A satellite receiver of 24 g stands on a thin mast above a drone's hub. Design what joins the mast to the hub.

Datum: the mast's axis at the top face of the deck, mm. The mast is a tube, 6 outside and 4 inside, 64 long. Its lead, 3 in diameter, goes down through the deck. The deck is two 1.5 sheets: the upper has a slot 5.4 wide there, the lower a 6 hole, both with bare metal edges. M3 threads wait below the deck at x = ±13.

A battery stands at x = +25, and bolt heads begin at x = −22. Allow for 10 g sideways in a rough landing. We build twenty drones a year, for dry weather.

The lead needs protection from two sheet edges, so the foot carries its own liner. This is a 5 mm spigot that reaches 3.5 mm down through both sheets, with a 3.4 mm way for the 3 mm lead.

Above the deck a 12 mm boss, 18 mm high, takes the mast in a 6.3 mm socket, glued. The mast stands on a step 5 mm up, and the mouth flares to let it in.

At 10 g, receiver and mast push with about 2.6 N, some 67 mm above the boss's root. That is 0.18 N m, or 1.1 MPa, which PA12 carries easily.

The base is a cross of two bars, 36 x 11 mm and 5 mm thick. It stays 4 mm from the bolt heads and 7 mm from the battery. Powder printing forms liner, socket and base in one piece.

The model, in CadQuery:

```python
"""Mast foot."""

import cadquery as cq

CLEAR = {2: 2.4, 2.5: 2.9, 3: 3.4, 4: 4.5}  # clearance holes
HUB_T = 1.5
END_SLOT_W = 5.4
MAST_D = 6
MAST_SCREWS = 26
MAST_FOOT_T = 5
MAST_WAY = 3.4

bore = (
    cq.Workplane("XZ")
    .polyline([
        (0, -MAST_D),
        (MAST_WAY / 2, -MAST_D),
        (MAST_WAY / 2, MAST_FOOT_T),
        ((MAST_D + 0.3) / 2, MAST_FOOT_T),
        ((MAST_D + 0.3) / 2, 17),
        ((MAST_D + 2) / 2, 18),
        (0, 18),
    ])
    .close()
    .revolve(360, (0, 0), (0, 1))
)

foot = (
    cq.Workplane("XY")
    .slot2D(MAST_SCREWS + 10, 11)
    .extrude(MAST_FOOT_T)
    .union(cq.Workplane("XY").slot2D(MAST_SCREWS + 10, 11, 90).extrude(MAST_FOOT_T))
    .faces(">Z")
    .workplane(origin=(0, 0, 0))
    .pushPoints([(-MAST_SCREWS / 2, 0), (MAST_SCREWS / 2, 0)])
    .hole(CLEAR[3])
    .union(cq.Workplane("XY").circle(6).extrude(18))
    # lines the lead's way through both plates
    .union(cq.Workplane("XY").circle(END_SLOT_W / 2 - 0.2).extrude(-(2 * HUB_T + 0.5)))
    .cut(bore)
)

result = foot
```
